- Cover over the battery bay of a small aircraft, opened by hand before every flight. It also carries the video antenna.
- Positions in mm: x from the centreline, y aft of the wing's leading edge, z above ground.
- The opening starts in a point on the roof at y −126, whose flanks fall 1.5 per mm aft and rise 0.7 per mm outward, and ends square at y 31. Its side edges lie at z 88 up to y −58, climb to z 97 at y −20 and stay there.
- The outside continues the body's oval: 50 wide with its top at z 98 (y −125), 86 and 121 (y −66), 98 and 134 (y 25).
- The body has four upward-facing 6 × 3 magnets, 5.5 inside its walls: two at y −82, z 88, two at y 19, z 97. The left ones have the opposite pole up from the right ones, so that their fields cancel at the compass.
- Behind the square end the body has a slot for a fingernail, 10 wide and 2 long.
- Antenna: 6 g, on an 8 mm round base at y −65, with a 3.5 mm stem that passes inside.
- Air suction in flight: about 3 N.
- Dry weather, up to 35 °C. Yearly need: 100.

Three newtons over four magnets is less than 1 N each, so magnets hold it and no latch is needed. Each sits in a lug opposite its partner in the body and touches it. It is glued in with the pole down that its partner attracts, so left and right differ.

A fingernail can't lift the hatch: the body's slot is 2 mm long, and the rim beside it is a plain face 4.5 mm deep, too deep to reach under. So the hatch has a pull tab, an 8 mm ribbon cut 45 mm long. It is glued to the underside of the roof over 20 mm and on down the inner face of the rear rim, so that a pull shears the glue and doesn't peel it. From there it runs loose under the rim and up through the slot, and about 15 mm stay outside to hold.

The hatch is a PLA print with a 0.9 mm wall. So thin a shell would spread at its open edge, so a rim about 1.5 mm thick runs round it and reaches 4.5 mm in from the outside. The hatch stands on its rear rim in the printer. The seam is 0.3 mm wide all round, and the pointed front centres the hatch as it goes down.

Under the antenna the roof thickens to a pad, 12 mm wide, down to z 116. The base stands in an 8.2 mm socket that stops at z 118, so 2 mm of floor carries it. A 3.7 mm hole below lets the stem through.

The model, in build123d:

```python
"""Battery hatch."""

import math
from functools import cache
from build123d import *

PLAY = 0.2  # a printed bore is this much wider than what is glued in it
LE_Z, INCIDENCE, TE_THICK = 62, 2.5, 0.9
THICK, CAMBER = 0.12, 0.04  # NACA 4412
CENTRE_CHORD, OUTER_CHORD = 143, 123
STUB_X = 57
TIP_X = 348
SPAR_Y = 34
GROOVE_Z = 63
PUSHER_Z = 94
POD_ROWS = [(-152, 2, 70, 74, 2, 2), (-150, 7, 66, 78, 2, 2), (-143, 14, 63, 86, 2.1, 2.2), (-125, 25, 59, 98, 2.2, 2.4), (-100, 36, 53, 110, 2.3, 2.6), (-66, 43, 47, 121, 2.4, 2.6),
            (-25, 48, 47, 130, 2.4, 2.7), (25, 49, 46, 134, 2.4, 3), (80, 49, 46, 134, 2.4, 3), (135, 44, 51, 129, 2.4, 3), (176, 34, 60, 121, 2.2, 2.6), (204, 20, 74, 114, 2, 2)]
FILLET_ROWS = [(22, 12, 5, 2.6, 1.5, 5), (35, 11, 5, 2.6, 1.5, 1), (42, 7, 4, 2.3, 1.3, 0), (47, 3, 2, 1.6, 1.1, 0), (52, 1, 1, 1.15, 1, 0), (STUB_X, 0, 0, 1, 1, 0)]  # x, growth forward and aft, swell above and below, rise
POD_WALL, AFT_WALL, FLAT_WALL, FRAME_W, FRAME_T = 0.9, 0.8, 0.8, 4.5, 1.8  # thinner behind the battery bay, for the balance
NOSE_RIDGE = (-146, 73)  # y, z: the hollow closes in a gable
NOSE_JOINT, MID_JOINT, POD_END = -66, 42, POD_ROWS[-1][0]
PINS, PIN_D, PIN_L = ((NOSE_JOINT, 74), (MID_JOINT, 96)), 1.75, 10
BATTERY_HATCH = [(31, 97), (-20, 97), (-58, 88), (-126, 88)]  # y, z of the sill, from the square end to the pointed one
REAR_HATCH = [(52, 104), (152, 104)]
HATCH_POINT = (0.7, 1.5)  # slopes of the point's flanks, across and along the pod
HATCH_GAP, RIM_T, MAGNET_D, MAGNET_H = 0.3, 1.6, 6, 3
BATTERY_MAGNETS, REAR_MAGNETS = ((-82, 88), (19, 97)), ((63, 104), (94, 104))  # y, z
INLET_Y, INLET_Z, INLET_H, INLET_DEEP, INLET_CHEEK = (-58, -34), 80, 15, 5, 3.8
PITOT_X = 41
PITOT_Z = 77
PITOT_FAIRING_D = 6
PITOT_FAIRING_ROWS = [(-114, 0.5, 0), (-94, 16, 0), (-74, 16, 5)]  # y, reach of its web, depth sunk
MAST_Y = -65
MAST_BASE_D = 8
MAST_BASE_Z = (116, 131)
MAST_D = 3.5
FIREWALL_SPIGOT = (34, 8)
CHIN_Y = -100
CHIN_Z = 61
LEDGE_T = 1.6
SHELF_Z, SHELF_Y = 80, (-126, -70)
TRAY_Z = 54
TRAY_Y = (-64, 12)
KEEL_W = 16
STRAP_Y = (-46, -12)
STRAP_W = 10
DECK_Z = 76
DECK_Y = (17, 128)
DECK_HALF = (29, 40)
BOARD_HOLES = (48, 58)
X, Y, Z = Vector(1, 0, 0), Vector(0, 1, 0), Vector(0, 0, 1)
CUT, COMMON = Mode.SUBTRACT, Mode.INTERSECT
FAR = 600


def block(x=(-FAR, FAR), y=(-FAR, FAR), z=(-FAR, FAR)):
    """A box between limits; an axis that is left out is unbounded."""
    return Solid.make_box(*(abs(b - a) for a, b in (x, y, z)), Plane((min(x), min(y), min(z))))


def about(centre, width):
    return centre - width / 2, centre + width / 2


def rod(start, end, d):
    way = Vector(end) - Vector(start)
    return Solid.make_cylinder(d / 2, way.length, Plane(start, z_dir=way))


def lengthwise(x, y, z, d):
    return rod((x, y[0], z), (x, y[1], z), d)


def upright(x, y, z, d):
    return rod((x, y, z[0]), (x, y, z[1]), d)


def side_prism(outline, x=(-FAR, FAR)):
    """An outline of (y, z) corners drawn across the span."""
    return Solid.extrude(Face(Wire.make_polygon([(x[0], y, z) for y, z in outline])), X * (x[1] - x[0]))


def plan_prism(outline, z):
    """An outline of (x, y) corners drawn upward."""
    return Solid.extrude(Face(Wire.make_polygon([(x, y, z[0]) for x, y in outline])), Z * (z[1] - z[0]))


def even(rows, count):
    """Rows at even steps, on curves that pass through the given rows and never overshoot them."""
    steps = [math.hypot(b[0] - a[0], max(abs(v - u) for u, v in zip(a[1:], b[1:]))) for a, b in zip(rows, rows[1:])]
    rates = [[(v - u) / h for u, v in zip(a, b)] for a, b, h in zip(rows, rows[1:], steps)]
    slopes = [rates[0], *([2 * p * q / (p + q) if p * q > 0 else 0 for p, q in zip(a, b)] for a, b in zip(rates, rates[1:])), rates[-1]]
    out = []
    for i in range(count):
        s, k = i * sum(steps) / (count - 1), 0
        while k < len(steps) - 1 and s > steps[k]:
            s, k = s - steps[k], k + 1
        t, h = s / steps[k], steps[k]
        out.append([(1 + 2 * t) * (1 - t) ** 2 * a + t * (1 - t) ** 2 * h * p + t * t * (3 - 2 * t) * b + t * t * (t - 1) * h * q
                    for a, b, p, q in zip(rows[k], rows[k + 1], slopes[k], slopes[k + 1])])
    return out


def foil(x, front, back, height, thick, camber=0, wall=0, swell=(1, 1)):
    """A NACA four-digit section at x over the chord line height(y). With wall: the room inside that skin."""
    chord = back - front

    def half(u):
        return 5 * thick * chord * (0.2969 * u ** 0.5 - 0.126 * u - 0.3516 * u ** 2 + 0.2843 * u ** 3 - 0.1036 * u ** 4) + TE_THICK / 2 * u

    def point(s):
        u = s * s
        arch = camber * chord * (1 - ((u - 0.4) / (0.4 if u < 0.4 else 0.6)) ** 2)
        mean, lean = sum(swell) / 2, (swell[0] - swell[1]) / 2 * math.tanh(4 * s)
        return Vector(x, front + u * chord, height(front + u * chord) + arch + math.copysign(half(u), s) * (1 + (mean + lean - 1) * (1 - u ** 4)))

    end = 1.0
    while wall and (point(end) - point(-end)).length < 2 * wall + 1.3:
        end -= 0.001
    places = [end * k / 10 for k in range(-10, 11)]
    points = [point(s) + (point(s + 0.001) - point(s - 0.001)).normalized().cross(X) * wall for s in places]
    return Wire([Edge.make_spline(points, parameters=list(range(21))), Edge.make_line(points[-1], points[0])])


def chord_at(x):
    return CENTRE_CHORD + (OUTER_CHORD - CENTRE_CHORD) * x / TIP_X


def wing_section(x, front, back, rise=0, wall=0, swell=(1, 1)):
    return foil(x, front, back, lambda y: LE_Z + rise - y * math.tan(math.radians(INCIDENCE)), THICK, CAMBER, wall, swell)


def oval(y, half, z0, z1, above=2, below=2, x=0):
    """A section across the pod or a fairing; a fullness of 2 is an ellipse."""
    points = []
    for k in range(24):
        across, up = math.sin(k * math.pi / 12), math.cos(k * math.pi / 12)
        n = above if up > 0 else below
        reach = (abs(across) ** n + abs(up) ** n) ** (-1 / n)
        points.append((x + half * across * reach, y, (z0 + z1) / 2 + (z1 - z0) / 2 * up * reach))
    return Wire([Edge.make_spline(points, periodic=True, parameters=list(range(25)))])


POD_STATIONS = even(POD_ROWS, 36)


@cache
def pod_body(fore=0, aft=None):
    """The pod's outside, or the room inside a wall of that thickness ahead of the middle joint and behind it."""
    sections = []
    for k, (y, half, z0, z1, above, below) in enumerate(POD_STATIONS):
        wall = aft if aft and y > MID_JOINT else fore
        a, b = POD_STATIONS[max(k - 1, 0)], POD_STATIONS[min(k + 1, len(POD_STATIONS) - 1)]
        side, floor, roof = (wall * math.hypot(1, (b[i] - a[i]) / (b[0] - a[0])) for i in (1, 2, 3))
        if not wall or half > side + 6:
            sections.append(oval(y, half - side, z0 + floor, z1 - roof, above, below))
    return Solid.make_loft(sections)


def pod_row(y):
    a, b = next((a, b) for a, b in zip(POD_STATIONS, POD_STATIONS[1:]) if b[0] >= y)
    return [u + (v - u) * (y - a[0]) / (b[0] - a[0]) for u, v in zip(a[1:], b[1:])]


def pod_section(y, inset):
    half, z0, z1, above, below = pod_row(y)
    return oval(y, half - inset, z0 + inset, z1 - inset, above, below)


def pod_half(y, z):
    """Half the pod's width at that place."""
    half, z0, z1, above, below = pod_row(y)
    up = (2 * z - z0 - z1) / (z1 - z0)
    n = above if up > 0 else below
    return half * (1 - abs(up) ** n) ** (1 / n)


def fillet_body(wall=0):
    """The left wing stub, which swells into the pod."""
    return Solid.make_loft([wing_section(x, -ahead, chord_at(x) + aft, rise, wall, (above, below)) for x, ahead, aft, above, below, rise in even(FILLET_ROWS, 9)])


def both_sides(shape):
    return [shape, shape.mirror(Plane.YZ)]


def wall_spots(places, inset, above=0):
    """Points at that inset from both sides of the pod."""
    return [Vector(side * round(pod_half(y, z + above) - inset, 1), y, z) for y, z in places for side in (1, -1)]


PIN_SPOTS = wall_spots(PINS, 3.6)
BATTERY_MAGNET_SPOTS, REAR_MAGNET_SPOTS = (wall_spots(places, 5.5, 4) for places in (BATTERY_MAGNETS, REAR_MAGNETS))


def lug(spot, reach, half_length, half_height):
    """A lug round a spot near the wall, with ramps that print without support."""
    out = math.copysign(1, spot.X)
    corners = [(-reach, -half_length), (16, -half_length - reach - 16), (16, half_length + reach + 16), (-reach, half_length)]
    return plan_prism([(spot.X + out * u, spot.Y + v) for u, v in corners], about(spot.Z, 2 * half_height))


def hatch_zone(sill, grow):
    """All that lies within a hatch's seam, grown by that much: above its sill, and inside the two flanks of its point."""
    (square, _), (point, low) = sill[0], sill[-1]
    way, (across, along) = math.copysign(1, point - square), HATCH_POINT
    start, length = point + 12 * way, abs(point - square) + 24
    keel_z = pod_row(point)[2] + 12 * along - grow * math.hypot(1, across, along)
    side = Wire.make_polygon([(-FAR, y, z) for y, z in [(square, 200), *sill[:-1], (start - way, low), (start - way, 200)]])
    flanks = Wire.make_polygon([(x, start, keel_z + across * abs(x)) for x in (-FAR, 0, FAR)])
    with BuildPart() as zone:
        add(Solid.extrude(Face(side.offset_2d(grow, Kind.INTERSECTION)), X * 2 * FAR))
        add(Solid.extrude(Face(flanks), Vector(0, -way, -along) * length), mode=COMMON)
    return zone.part


def rim_ramp(sill):
    """Leads from the wall up to the rim at a hatch's square end."""
    square, low = sill[0]
    foot = square - math.copysign(FRAME_W + 2.5, sill[-1][0] - square)
    with BuildPart() as ramp:
        add(block((-70, 70), (square, foot), (low - RIM_T, 140)))
        add(Solid.make_loft([pod_section(square, FRAME_W + 2.2), pod_section(foot, -0.3)]), mode=CUT)
    return ramp.part


def chin(wall=0):
    """The flat under the nose from which the turret hangs."""
    y, z = CHIN_Y + wall / 2, CHIN_Z + wall
    return side_prism([(-FAR, 0), (-FAR, z), (y, z), (y + z, 0)])


def inlet(wall=0):
    """The left cooling inlet: a triangular ramp sunk into the side."""
    (front, back), outside = INLET_Y, pod_half(INLET_Y[1], INLET_Z)
    ends = [(front, pod_half(front, INLET_Z) - 0.4, 1.5), (back, outside - INLET_DEEP, INLET_H)]
    return Solid.make_loft([Wire.make_polygon([(x, y, z) for x, z in zip((floor - wall, outside + 5, outside + 5, floor - wall), sorted(about(INLET_Z, high + 2 * wall) * 2))])
                            for y, floor, high in ends], ruled=True)


def inlet_cheek(z):
    """Carries a corner of the ramp back to the wall."""
    back, reach = INLET_Y[1], INLET_DEEP + 6
    floor = pod_half(back, INLET_Z) - INLET_DEEP - FLAT_WALL
    return plan_prism([(floor, back), (floor + reach, back), (floor + reach, back + reach)], about(z, INLET_CHEEK))


def pitot_fairing():
    """A finger that stands off the left side of the nose and fades into it."""
    with BuildPart() as fairing:
        for y, web, sunk in PITOT_FAIRING_ROWS:
            with BuildSketch(Plane.XZ.offset(-y)), Locations((PITOT_X - web / 2 - sunk, PITOT_Z)):
                SlotCenterToCenter(web, PITOT_FAIRING_D)
        loft(ruled=True)
    return fairing.part


def keel():
    """Carries the tray and the nose leg, and lets the straps pass."""
    outline = [(NOSE_JOINT + 1, 40), (NOSE_JOINT + 1, TRAY_Z)]
    for y in STRAP_Y:
        front, back = about(y, STRAP_W + 1)
        outline += [(front - 2, TRAY_Z), (front, TRAY_Z - 2), (back, TRAY_Z - 2), (back + 2, TRAY_Z)]
    return side_prism([*outline, (TRAY_Y[1], TRAY_Z), (TRAY_Y[1] + TRAY_Z - 40, 40)], about(0, KEEL_W))


@cache
def pod_shell():
    """The whole hollow pod, from which the sections and hatches are cut."""
    with BuildPart() as frames:  # joint frames, hatch rims and the shelf's ledges
        add([block(y=(NOSE_JOINT - FRAME_T, NOSE_JOINT)), block(y=about(MID_JOINT, 2 * FRAME_T))])
        add(block(y=(SHELF_Y[0], NOSE_JOINT), z=(SHELF_Z - LEDGE_T, SHELF_Z)))
        for sill in (BATTERY_HATCH, REAR_HATCH):
            add([hatch_zone(sill, RIM_T), rim_ramp(sill)])
            add(hatch_zone(sill, -RIM_T), mode=CUT)
        add(block((-70, 70), (-160, 170), (30, 140)), mode=COMMON)
        add(pod_body(FRAME_W), mode=CUT)
    with BuildPart() as deck_ledges:
        add(both_sides(block((DECK_HALF[1] - 3, 70), (MID_JOINT, DECK_Y[1]), (DECK_Z - LEDGE_T, DECK_Z))))
        add(both_sides(block(about(BOARD_HOLES[0] / 2, LEDGE_T), (DECK_Y[0], MID_JOINT), (40, DECK_Z))))  # props under the battery's socket
    with BuildPart() as tail_ring:  # the wall thickens toward the firewall
        with BuildSketch(Plane.XY.offset(PUSHER_Z)):
            bore, start = (FIREWALL_SPIGOT[0] + PLAY) / 2, POD_END - FIREWALL_SPIGOT[1]
            Polygon((bore, POD_END + 1), (bore, start), (bore + 20, start - 20), (bore + 20, POD_END + 1), align=None)
        revolve(axis=Axis((0, 0, PUSHER_Z), Y))
    with BuildPart() as room:
        add(pod_body(POD_WALL, AFT_WALL))
        add(both_sides(fillet_body(POD_WALL + 0.3)))
        add(block(about(0, 2 * (STUB_X - FRAME_T))), mode=COMMON)
        add(chin(FLAT_WALL), mode=CUT)
        y, z = NOSE_RIDGE
        add(side_prism([(y, z), (y + 25, z + 30), (y - 10, z + 30), (y - 10, z - 30), (y + 25, z - 30)]), mode=CUT)
        for feature in (frames.part, deck_ledges.part, tail_ring.part, keel()):
            add(feature, mode=CUT)
        add([lug(spot, 3, PIN_L / 2 + 1, 3) for spot in PIN_SPOTS], mode=CUT)
        add([lug(spot, MAGNET_D / 2 + 1.5, 2.5, MAGNET_H + 1.2) for spot in BATTERY_MAGNET_SPOTS + REAR_MAGNET_SPOTS], mode=CUT)
        add([*both_sides(inlet(FLAT_WALL)), *[cheek for z in about(INLET_Z, INLET_H + 2 * FLAT_WALL - INLET_CHEEK) for cheek in both_sides(inlet_cheek(z))]], mode=CUT)
        add(both_sides(block((STUB_X - 9, STUB_X), (SPAR_Y - 6, MID_JOINT), (GROOVE_Z, 100))), mode=CUT)  # spar seats
        add(side_prism([(MAST_Y - 6, MAST_BASE_Z[0]), (MAST_Y + 6, MAST_BASE_Z[0]), (MAST_Y + 20, MAST_BASE_Z[0] + 14), (MAST_Y - 6, MAST_BASE_Z[0] + 14)], about(0, 12)), mode=CUT)  # pad under the mast
    with BuildPart() as shell:
        add(pod_body())
        add(both_sides(fillet_body()))
        add(pitot_fairing())
        add(chin(), mode=CUT)
        add(room.part, mode=CUT)
        add([lengthwise(spot.X, about(spot.Y, PIN_L + 0.4), spot.Z, PIN_D + PLAY) for spot in PIN_SPOTS], mode=CUT)
        add([upright(spot.X, spot.Y, about(spot.Z, 2 * MAGNET_H + HATCH_GAP), MAGNET_D + PLAY) for spot in BATTERY_MAGNET_SPOTS + REAR_MAGNET_SPOTS], mode=CUT)
    return shell.part


with BuildPart() as hatch:  # its pull ribbon is glued in after printing
    add(pod_shell())
    add(hatch_zone(BATTERY_HATCH, -HATCH_GAP / 2), mode=COMMON)
    add(upright(0, MAST_Y, (MAST_BASE_Z[0] + 2, FAR), MAST_BASE_D + PLAY), mode=CUT)
    add(upright(0, MAST_Y, (0, FAR), MAST_D + PLAY), mode=CUT)

result = hatch.part
```
